Two of these hold up the plate that carries a belt drive's motor, above a robot's carriage.

- The plate's underside must lie 102 mm above the carriage plate, parallel to it.
- Datum in plan: the drive pulley's axis. The posts' centre lines lie 73 mm to either side along the belt.
- The pulley is 83 mm across. Behind it, toward the beam, two 60 mm idlers have their axes 68 mm back and 38 mm to each side.
- In front, another drive's hood leaves 54 mm, cover and screws included.
- A 2 mm cover is fixed to the front of each post, 25 and 78 mm up.
- Belt force: up to 1,130 N along the belt, shared by both posts; motor and reducer weigh 5.6 kg.
- The parts travel with the carriage, so mass counts.
- 240 a year.

A plain bar does this: 12 × 50 mm flat 6061, sawn, milled to 46 mm wide, with both ends faced to 102 mm. Facing matters most, because the two lengths decide whether the motor stands square.

The idlers reach 68 mm from the pulley's axis and my inner faces are at 67, so the posts can't stand beside them. I put them in front, from 2 to 48 mm ahead of the axis, just inside the room.

The belt pulls across the thin side. Each post takes 565 N and is held at both ends, so the moment is 565 × 51 = 29 N·m. On 46 × 12 mm that is 26 MPa, and the top moves about 0.1 mm.

Each end has two M6 threads, 24 mm apart, so that the post can't turn and the ends stay clamped flat. They are 13 mm deep, over twice the screw's diameter, as aluminium needs. Two M4 threads in the front edge take the cover. Anodising finishes it.

The part in FreeCAD (millimetres):

```python
"""Motor post. It stands on z = 0 with its centre line at x = 0; the pulley's axis is at y = -112, and the front is toward -y."""

import FreeCAD as App
import Part
from FreeCAD import Vector

UP = Vector(0, 0, 1)
DOWN = Vector(0, 0, -1)
FRONT = Vector(0, -1, 0)
PITCH = {3: 0.5, 4: 0.7, 5: 0.8, 6: 1, 8: 1.25, 12: 1.75}
BLOCK = {25: (40, 5.5, 48, 84, 58, 35, 35, 8), 20: (30, 4.6, 44, 77.5, 50.5, 36, 32, 6)}
GUIDE_H = BLOCK[25][0]
TUBE_TOP = 660
NARROW = 30
X_BELT_Z = 40
CHEEK_GAP = 7
PLATE_T = 15
CARRIAGE_TOP = TUBE_TOP + GUIDE_H + PLATE_T
POST_T, POST_Z, POST_HOLES, GUARD_HOLES = 12, (114, 160), (125, 149), (25, 78)
BEAM_Z = CARRIAGE_TOP + GUIDE_H


def drill(shape, points, up, d, depth):
    return shape.cut([Part.makeCylinder(d / 2, depth, point, -up) for point in points])


def tap(shape, points, up, d, depth):
    """A blind thread, drilled three pitches deeper."""
    shape = drill(shape, points, up, d, depth)
    return drill(shape, points, up, d - PITCH[d], depth + 3 * PITCH[d])


def brick(x, y, z):
    """A box between pairs of limits."""
    return Part.makeBox(abs(x[1] - x[0]), abs(y[1] - y[0]), abs(z[1] - z[0]),
                        Vector(min(x), min(y), min(z)))


def about(size, middle=0):
    return middle - size / 2, middle + size / 2


POST_H = BEAM_Z + X_BELT_Z + NARROW / 2 + CHEEK_GAP - CARRIAGE_TOP


def make_motor_post():
    post = brick(about(POST_T), [-z for z in POST_Z], (0, POST_H))
    post = tap(post, [Vector(0, -z, POST_H) for z in POST_HOLES], UP, 6, 13)
    post = tap(post, [Vector(0, -z, 0) for z in POST_HOLES], DOWN, 6, 13)
    post = tap(post, [Vector(0, -POST_Z[1], z) for z in GUARD_HOLES], FRONT, 4, 8)
    return post


result = make_motor_post()
Part.show(result)
```
